Where a flat three-core lead leaves a servo's case, something has to hold it and keep dust out. The lead is 3.6 × 1.2 mm. It passes a notch in a 1.2 mm wall; from the notch's centre, the notch runs from 1.7 mm below to 1.7 mm above and narrows from 6.0 mm at the bottom to 5.7 mm at the top. A separate cover closes the bottom edge during assembly, and inside the wall its flat top leaves no room lower than 1.7 mm below centre. Outside, it may stand out 4 mm at most, because the case is tipped through a close-fitting opening with this end first. The lead gets tugged and bent in use, in a car that runs from -20 to 60 °C. Plan for 200,000 a year.

The closing cover can do the clamping, so the part is a soft plug with no fastener. I mould it in TPE, parted along the lead, with a side core for the slot.

The neck is 3.8 mm high in a 3.4 mm opening; the 0.4 mm squeeze seals the notch and presses on the lead. The slot is 3.4 × 1.0 mm, 0.2 mm under the lead each way, so it grips before the cover goes on.

Flanges 0.9 mm thick and 7.8 mm wide on both sides of the 1.3 mm long neck stop it from being pulled through. The inner flange is cut flat at the bottom, 1.7 mm below centre, to sit on the cover. Outside, a tapered tail 2 mm long spreads the bend of the lead, and the whole part stands 2.9 mm out of the case.

The part in build123d (millimetres):

```python
"""Grommet. Along x, with the outside of the case wall at x = 0."""

from build123d import *

CASE_R = 1
WALL = 1.2
EDGE_R = 0.5
CORE_D = 1.2
NECK_L, NECK_W, NECK_H = WALL + 0.1, 5.8, 3.4  # as fitted
NECK_SQUEEZE, LEAD_SQUEEZE = 0.4, 0.2  # the cover squeezes the neck, and the slot grips the lead
FLANGE_W, FLANGE_H, FLANGE_T, TAIL_L = 7.8, 5.2, 0.9, 2

with BuildPart() as grommet:
    with BuildSketch(Plane.YZ):
        RectangleRounded(NECK_W, NECK_H + NECK_SQUEEZE, EDGE_R)
    extrude(amount=NECK_L)
    with BuildSketch(Plane.YZ.offset(NECK_L)):
        with Locations((0, -NECK_H / 2)):
            RectangleRounded(FLANGE_W, (NECK_H + FLANGE_H) / 2, EDGE_R, align=(Align.CENTER, Align.MIN))
    extrude(amount=FLANGE_T)
    with BuildSketch(Plane.YZ):
        RectangleRounded(FLANGE_W, FLANGE_H, CASE_R)
    extrude(amount=-FLANGE_T)
    with BuildSketch(Plane.YZ.offset(-FLANGE_T)):
        RectangleRounded(NECK_W + 0.4, NECK_H + 0.4, 1.5)
    extrude(amount=-TAIL_L, taper=8)
    with BuildSketch(Plane.YZ):
        SlotOverall(3 * CORE_D - LEAD_SQUEEZE, CORE_D - LEAD_SQUEEZE)
    extrude(amount=FLANGE_T + TAIL_L, both=True, mode=Mode.SUBTRACT)

result = grommet.part
```
